- Slides sideways on a table and sets a wafer lift to 0, 3 or 6 mm. It must hold each height without air, drive the lift down as well as up, and keep it captive in transit.
- Datum: middle of its foot on the table; x right, z up.
- Follower: a steel roller, 16 mm across and 5 mm wide. Its centre is at z 16 for x 15, z 19 for x 0 and z 22 for x -15. It is put in from behind, through the cam.
- Table: 60 mm long; M3 screws from below at x ±26 stand 3.2 mm out of it. Other screw heads begin 4.75 mm to each side of the cam's mid-plane.
- A housing passes 45.5 mm above the table.
- Load: 90 N push, about 40 N of weight; if the lift jams, 256 N at the roller.
- 250 transfers an hour, cleanroom. 60 a year.

A closed slot drives the roller both ways and cannot lose it. Three level dwells are joined by ramps that rise 3 mm in 8 mm. With the roller's path rounded to 10 mm, it stays level for 1.7 mm to each side of a dwell, so weight cannot push the cam back.

That rounding leaves convex crests of only 2 mm radius on the slot's floor. There 256 N presses with about √(256 x 115 000 / (π x 5 x 1.6)) = 1080 MPa, which would dent soft steel. The cam is therefore 420 stainless, milled and tapped soft, then hardened. The foot is ground and the slot wire-cut afterwards, so distortion from hardening does not reach the lift heights.

The slot is 16.2 mm high on the dwells. The 0.2 mm of play lets the roller touch one wall at a time, and so roll.

At 8 mm thick the cam clears the screw heads beside it. At least 4.8 mm of steel remains above the slot and 8 mm below.

The model, in build123d:

```python
"""Lift cam. The closed slot drives the lift both ways, and holds it when the unit is carried or turned over."""

import math
from functools import cache
from typing import NamedTuple
from build123d import *

UP, DOWN = Vector(0, 0, 1), Vector(0, 0, -1)
FRONT, BACK = Vector(0, -1, 0), Vector(0, 1, 0)
RIGHT = Vector(1, 0, 0)
BOTH = (-1, 1)
CUT = Mode.SUBTRACT
CAP = "ISO4762"
PITCH = {2: 0.4, 2.5: 0.45, 3: 0.5, 4: 0.7, 5: 0.8, 6: 1, 10: 1}
WASHER = {3: (3.2, 7, 0.5), 4: (4.3, 9, 0.8), 5: (5.3, 10, 1), 6: (6.4, 12, 1.6)}
BEARING = {685: (5, 6.9, 11, 5), 625: (5, 8.5, 16, 5)}  # bore, inner ring, outside, width
GUIDE_H = 10
MILLED_R = {8: 4.5, 12: 6.5}  # inside corners, by cutter


class Screws(NamedTuple):
    """A set of like screws. seats: where heads or washers bear; out: the way the heads face; grip: from there to the tapped piece."""

    kind: str
    m: float
    length: float
    out: Vector
    seats: list
    grip: float
    washer: bool = False

    @property
    def lift(self):
        return WASHER[self.m][2] if self.washer else 0


def facing(way, points):
    """A place at each point, with its z along way."""
    return [Location(Plane(Vector(p), x_dir=BACK if abs(way.X) > 0.99 else RIGHT - way * way.X, z_dir=way)) for p in points]


def moved(points, by):
    return [Vector(p) + by for p in points]


PAD_Z = 32
LIFT, CAM_STROKE, RAMP, RAMP_R = 6, 30, 8, 10  # the roller's path is level for 1.7 to each side of a dwell
SOLE_AT = Vector(44, 32.5, PAD_Z)
SOLE_T = 8
TABLE_AT = SOLE_AT + (-CAM_STROKE / 2, 0, SOLE_T + GUIDE_H)
TABLE_T = 6
CAM_AT, CAM_L, CAM_W, CAM_H, CAM_R, CAM_LOW = TABLE_AT + UP * TABLE_T, 59, 8, 35, 6, 8
CAM_SLOT_L, ROLLER_PLAY = 50, 0.2
CAM_SCREWS = Screws(CAP, 3, 6, DOWN, moved([(26 * s, 0, -2.8) for s in BOTH], CAM_AT), 2.8)
ROLLER_R = BEARING[625][2] / 2


def span(size, middle=0):
    return middle - size / 2, middle + size / 2


def disc(d, z0, z1, mode=Mode.ADD):
    with Locations((0, 0, (z0 + z1) / 2)):
        Cylinder(d / 2, abs(z1 - z0), mode=mode)


def outline(corners, plane=Plane.XY):
    """A sketch through corners (u, v) or (u, v, radius)."""
    clockwise = sum(a[0] * b[1] - a[1] * b[0] for a, b in zip(corners, corners[1:] + corners[:1])) < 0
    with BuildSketch(plane) as sketch:
        Polygon(*[c[:2] for c in (corners[::-1] if clockwise else corners)], align=None)
        for u, v, radius in (c for c in corners if len(c) > 2):
            fillet(sketch.vertices().sort_by_distance((u, v, 0))[0], radius)
    return sketch.sketch


def along_y(corners, ys, mode=Mode.ADD):
    extrude(outline(corners, Plane.XZ.offset(-min(ys))), abs(ys[1] - ys[0]), dir=BACK, mode=mode)


def turned(profile, mode=Mode.ADD):
    revolve(outline(profile, Plane.XZ), Axis.Z, mode=mode)


@cache
def drill_shape(d, depth):
    with BuildPart() as tool:
        turned([(0, 0), (d / 2, 0), (d / 2, -depth), (0, -depth - 0.3 * d)])
    return tool.part


def bore(way, points, d, depth):
    """Flat-bottomed or through holes, from a face that looks along way."""
    with Locations(*facing(way, points)):
        disc(d, -depth, 0, CUT)


def drill(way, points, d, depth):
    with Locations(*facing(way, points)):
        add(drill_shape(d, depth), mode=CUT)


def tap(way, points, m, depth, through=False):
    bore(way, points, m, depth)
    if not through:
        drill(way, points, m - PITCH[m], depth + 2 * PITCH[m])


def take_screws(screws, origin, through=0):
    """Tapped holes for a set of screws: blind, or through a wall that thick."""
    depth = through or math.ceil(2 * (screws.length - screws.lift - screws.grip + 1.5 * PITCH[screws.m])) / 2
    tap(screws.out, moved(screws.seats, -origin - screws.out * screws.grip), screws.m, depth, bool(through))


def cam_wall(off):
    """Three dwells and two ramps, from right to left, at off above the path of the roller's centre."""
    lead, low = off * math.tan(math.atan2(LIFT / 2, RAMP) / 2), CAM_LOW + ROLLER_R + off
    wall = []
    for k in range(2):
        foot = CAM_STROKE / 4 * (1 - 2 * k) + RAMP / 2 + lead
        wall += [(foot, low + k * LIFT / 2, RAMP_R - off), (foot - RAMP, low + (k + 1) * LIFT / 2, RAMP_R + off)]
    return [(CAM_SLOT_L / 2, low, MILLED_R[12]), *wall, (-CAM_SLOT_L / 2, low + LIFT, MILLED_R[12])]


def cam_slot():
    return cam_wall(-ROLLER_R) + cam_wall(ROLLER_R + ROLLER_PLAY)[::-1]


def lift_cam_blank(stock):
    """Stock is left on the sole until it is hardened; the hole starts the slot."""
    left, right = span(CAM_L)
    with BuildPart() as blank:
        along_y([(left, -stock), (right, -stock), (right, CAM_H, CAM_R), (left, CAM_H, CAM_R)], span(CAM_W))
        bore(FRONT, [(0, -CAM_W / 2, CAM_H / 2)], 6, CAM_W)
        take_screws(CAM_SCREWS._replace(grip=CAM_SCREWS.grip - stock), CAM_AT)
    return blank.part


with BuildPart() as cam:
    add(lift_cam_blank(0))
    along_y(cam_slot(), span(CAM_W), CUT)

result = cam.part
```
